Grease has to stay in, and dirt out, where the steel pins of a cart's steering axle turn in bronze bushes. Each open end of such a bore needs a closure through which it can be greased.

- Face: flat, reaching 42 mm or more from the pin's axis on every side.
- Bore in it: 50 mm. The pin ends 3 mm below the face.
- Two M6 threads in the face, 32 mm to each side of the axis.
- Grease nipple: M8 x 1, thread 5.5 mm long, reached with an ordinary grease gun.
- The pin is held elsewhere, so no working load reaches this part.
- It sits low under the cart, in dust, oil and splashes.
- 160 a year, to be removable by a fitter with a spanner.

With no working load, a plain disc of S235 is enough, laser cut with its three holes in the same run.

The nipple sets the thickness. At 4 mm the disc gives its thread four turns, and the thread reaches 1.5 mm below, half of the 3 mm in front of the pin. A 2 mm disc would let it touch the pin.

The diameter is 82 mm, which stays 1 mm inside the face's nearest edge. That covers the 50 mm bore with a 16 mm border and leaves almost 6 mm of steel outside each screw hole. The screw holes are 6.6 mm for M6. The nipple stands in the centre, so grease enters over the pin's end and spreads to the bush from there. The central hole is tapped after cutting.

CAD program (CadQuery, mm):

```python
"""Pin cap."""

import cadquery as cq

PIN_CAP_D, PIN_CAP_T, PIN_CAP_SCREWS = 82, 4, 64


cap = (
    cq.Workplane("XY")
    .circle(PIN_CAP_D / 2)
    .extrude(PIN_CAP_T)
    .faces(">Z")
    .workplane(origin=(0, 0, PIN_CAP_T))
    .hole(8)  # M8 x 1 for the grease nipple
    .pushPoints([(-PIN_CAP_SCREWS / 2, 0), (PIN_CAP_SCREWS / 2, 0)])
    .hole(6.6)
)

result = cap
```
